Please close the underside of the guard round a track drive's pinion. It should catch the oil that drips off the gear and keep fingers out: no gap over 8 mm.

Take the pinion's axis as datum, and heights from the guard's lower edge. The guard is a three-sided skirt of 2 mm sheet, open towards the track. Its outer faces are 155 to the left, 203 to the right and 123 away from the track. On the open side a fixed steel ledge runs past, its side 111 from the axis and its underside 2 above the guard's edge; the guard moves along it. The pinion is 216 across its tooth tips, and its end screw comes down to 2 above the edge. A cable chain lies 52 below, the tops of the floor anchors 17 below and, at the left end of the track, a cable duct 8 below. We need 200 a year.

The end screw leaves only 2 mm above the guard's edge, so the floor can't sit inside the skirt. It goes under it, as a flat plate of 358 × 228 that ends flush with the three outer faces and is welded there.

It is cut by laser from 2 mm DC01. That matches the skirt, so both sides of the weld heat alike, and it leaves 50 mm above the cable chain, 15 above the anchors and 6 above the duct. The corners are rounded 4 mm.

On the track side the plate stops 105 from the axis. That is 6 mm short of the ledge, enough to run past it and under the 8 mm limit. The floor has no lip on this side, so it holds a film of oil, not a pool, and has to be wiped. It is powder coated together with the guard.

The plate alone doesn't catch all the oil. The pinion's teeth reach 108 from the axis, 3 mm past the plate's edge, so oil from the mesh drips through the gap beside the ledge. A strip of the same sheet, 358 × 20, catches it: it is welded under this edge all along and reaches out to 115, 4 mm past the ledge's side. The plate itself can't run on that far, as its top is only 2 mm lower than the ledge. The strip runs 4 mm below the ledge, and its underside is still 4 above the top of the duct.

The part in CadQuery (millimetres):

```python
"""Guard floor. Shuts the guard from below, and catches oil from the pinion.

The origin is on the pinion's axis, at the plate's underside, 2 below the guard's lower edge; +Y points to the track.
"""

import cadquery as cq

MODULE = 3
PINION_TEETH = 70
PINION_R = MODULE * PINION_TEETH / 2
RACK_Y = -236
DRIVE_X, DRIVE_Y = 1305, RACK_Y - PINION_R
CARRIAGE_X = 1152
DRIVE_PLATE_YS = (-462, -255)
GUARD_L = 358
GUARD_T = 2
STRIP_W, STRIP_END = 20, 115  # under the ledge, whose side is at 111; the pinion's teeth reach 108

DRIVE_LEFT = CARRIAGE_X - DRIVE_X
DRIVE_OUT = DRIVE_PLATE_YS[0] - DRIVE_Y

left, out = DRIVE_LEFT - GUARD_T, DRIVE_OUT - GUARD_T
floor = (
    cq.Workplane("XY")
    .center(left + GUARD_L / 2, (PINION_R + out) / 2)
    .rect(GUARD_L, PINION_R - out)
    .extrude(GUARD_T)
    .edges("|Z")
    .fillet(2 * GUARD_T)
)
# welded under the edge, for the oil from the mesh
strip = (
    cq.Workplane("XY", origin=(0, 0, -GUARD_T))
    .center(left + GUARD_L / 2, STRIP_END - STRIP_W / 2)
    .rect(GUARD_L, STRIP_W)
    .extrude(GUARD_T)
    .edges("|Z")
    .fillet(2 * GUARD_T)
)

result = floor.union(strip)
```
